Battery and electronics of our inspection robot need a lid that a technician can lift off. All places are from the floor midway between the axles, X forward, in mm.

The side panels' outer faces are at Y ±95, with M3 threads at X -55, Z 193.5. The tail's face is at X -191, with M3 nuts at Y ±60, Z 148. In front, the hood's top ends at X -6.5, Z 204.3. Below that edge it has a gutter from X -12 to -4.5, with walls up to Z 200.2; water from the joint must fall into it. The gutter drains at both ends over an apron of the hood. This lies flush with the side panels, in the V-shaped gap between the front and the rear one, and widens from X -4 at Z 130 to X -14 to 6.5 at Z 165. The lid covers it.

The lid also shows our trim: four tinted panes 1.5 thick, each within 58 x 51, two a side at X -157 and -93 between Y 37 and 88, and a disc 65 across and 2.4 thick at X -126. Water drips on it from above. Quantity: 100 a year.

A lid of this size at 100 a year is a filament print. I use PETG and stand it on its back wall.

The roof is 5 mm thick measured upright, 4.6 to 4.9 mm square to its slopes, because the trim is let into it. The skirts are 3 mm and lap the side panels with 0.3 mm of play, so water running down the sides stays outside. Four screws hold the lid, two through the skirts and two through the tail, all reached from outside.

At the front edge a bead 2 mm square hangs below the roof. Water that creeps round the edge drops from it into the gutter instead of running on along the underside.

Each pane has a recess with 0.4 mm of play and a bonding ledge 2.5 mm wide, and lies about 1 mm below the surface at its middle. The disc sits in a recess 68.5 mm across and covers a 57 mm opening, which leaves it a ring to be bonded on. The skirts are arched along their lower edge, and at the front each runs down in a point to Z 125.5, which covers the hood's apron.

The part in CadQuery (millimetres):

```python
"""Rear cover."""

from math import asin, cos, sin
import cadquery as cq

SIDES = (1, -1)  # left, right
M3_CLEAR = 3.4
GAP = 0.3
RAIL_IN, RAIL_T, PANEL_T, SKIRT_T = 89, 3, 3, 3
RAIL_OUT = RAIL_IN + RAIL_T
PANEL_OUT = RAIL_OUT + PANEL_T
SKIRT_IN = PANEL_OUT + GAP
SKIRT_OUT = SKIRT_IN + SKIRT_T
TAIL_SCREW_Y, TAIL_SCREW_Z = 60, 148
SEAM_X = -4
COVER_SCREW = (-55, 193.5)
ROOF_Z, ROOF_T, ROOF_FRONT, COVER_BACK, FACET_SLOPE, COVER_CORNER_R = 205.5, 5, -7, -194, 0.3, 3
ROOF_ARC = [(-187, 165), (-130, 187), (-70, 203.5)]
ROOF_EDGE = [(COVER_BACK, 159), (-57, ROOF_Z)]
SKIRT_TAB = [(8.5, 168), (SEAM_X - 0.5, 125.5), (-17, 163.5)]
SKIRT_ARC = [SKIRT_TAB[-1], (-42, 166), (-63, 176.5)]
SKIRT_TAIL = [(-156, 141), (-176, 131), (-188, 142), (COVER_BACK, 142)]
PANE_SINK = 2.6
PANE_GAP = 0.4
LEDGE = 2.5
REAR_PANE_X, REAR_PANE = -157, [(-29, 88), (-16.5, 37), (29, 49), (29, 72)]
FRONT_PANE_X, FRONT_PANE = -93, [(-29, 49), (14, 37), (29, 88), (-29, 74.5)]
DISC_X = -126
DISC_D = 65
DISC_SINK = 3.2
DISC_SEAT_D = 68.5
DRIP_BEAD = 2


def block(x, y, z):
    """A box between two values on each axis."""
    return cq.Workplane(origin=(x[0], y[0], z[0])).box(x[1] - x[0], y[1] - y[0], z[1] - z[0], centered=False)


def roof_plane(x, depth=0):
    """The plane that touches the rear cover's arc at x, sunk by depth."""
    arc = cq.Edge.makeThreePointArc(*[cq.Vector(a, 0, b) for a, b in ROOF_ARC])
    center, radius = arc.arcCenter(), arc.radius()
    angle = asin((x - center.x) / radius)
    out = cq.Vector(sin(angle), 0, cos(angle))
    return cq.Plane(center + out * (radius - depth), xDir=cq.Vector(0, 1, 0).cross(out), normal=out)


def roof_body(drop, half, foot):
    """The rear cover's mass under a roof lowered by drop, with its two long facets; foot closes the profile from front to back."""
    low = lambda points: [(x, z - drop) for x, z in points]
    back, crest = low(ROOF_EDGE)
    start, middle, end = low(ROOF_ARC)
    body = (
        cq.Workplane("XZ", origin=(0, half, 0))
        .moveTo(*start)
        .threePointArc(middle, end)
        .polyline([crest, (ROOF_FRONT, crest[1]), *foot, *([] if drop else [back])], includeCurrent=True)
        .close()
        .extrude(2 * half)
    )
    rise = (crest[1] - back[1]) / (crest[0] - back[0])
    for side in SIDES:
        facet = cq.Plane((back[0], side * SKIRT_OUT, back[1]), xDir=(1, 0, rise), normal=(-rise, side * FACET_SLOPE, 1))
        body = body.cut(cq.Workplane(facet).rect(1000, 1000).extrude(200))
    return body


inside_back = COVER_BACK + SKIRT_T - GAP
cover = (
    roof_body(0, SKIRT_OUT, [*SKIRT_TAB, *SKIRT_TAIL[1:]])
    .edges("|Y").edges(">Z").edges(">X")
    .fillet(COVER_CORNER_R)
    .cut(roof_body(ROOF_T, SKIRT_IN, [(ROOF_FRONT, 120), (inside_back, 120), (inside_back, 156.5)]))
    .cut(block((ROOF_FRONT, 20), (-SKIRT_IN, SKIRT_IN), (120, 210)))
)
arch = (
    cq.Workplane("XZ", origin=(0, SKIRT_OUT, 0))
    .moveTo(*SKIRT_ARC[0])
    .threePointArc(SKIRT_ARC[1], SKIRT_ARC[2])
    .polyline([*SKIRT_TAIL[:2], (SKIRT_TAIL[1][0], 120), (SKIRT_ARC[0][0], 120)], includeCurrent=True)
    .close()
    .extrude(2 * SKIRT_OUT)
)
cover = cover.cut(arch).union(
    block((ROOF_FRONT - DRIP_BEAD, ROOF_FRONT), (-RAIL_IN, RAIL_IN), (ROOF_Z - ROOF_T - DRIP_BEAD, ROOF_Z - ROOF_T))
)

# screw holes and panes of the left side, then mirrored to the right
openings = (
    cq.Workplane("XZ", origin=(COVER_SCREW[0], SKIRT_OUT, COVER_SCREW[1]))
    .circle(M3_CLEAR / 2)
    .extrude(SKIRT_T)
    .union(
        cq.Workplane("YZ", origin=(COVER_BACK, TAIL_SCREW_Y, TAIL_SCREW_Z))
        .circle(M3_CLEAR / 2)
        .extrude(SKIRT_T)
    )
)
for x, pane in ((REAR_PANE_X, REAR_PANE), (FRONT_PANE_X, FRONT_PANE)):
    seat = roof_plane(x, PANE_SINK)
    recess = cq.Workplane(seat).polyline(pane).close().offset2D(PANE_GAP, "intersection").extrude(5)
    window = cq.Workplane(seat).polyline(pane).close().offset2D(-LEDGE, "intersection").extrude(-6)
    openings = openings.union(recess).union(window)
cover = cover.cut(openings).cut(openings.mirror("XZ"))

seat = roof_plane(DISC_X, DISC_SINK)
cover = cover.cut(cq.Workplane(seat).circle(DISC_SEAT_D / 2).extrude(5))
cover = cover.cut(cq.Workplane(seat).circle((DISC_D - 8) / 2).extrude(-5))

result = cover
```
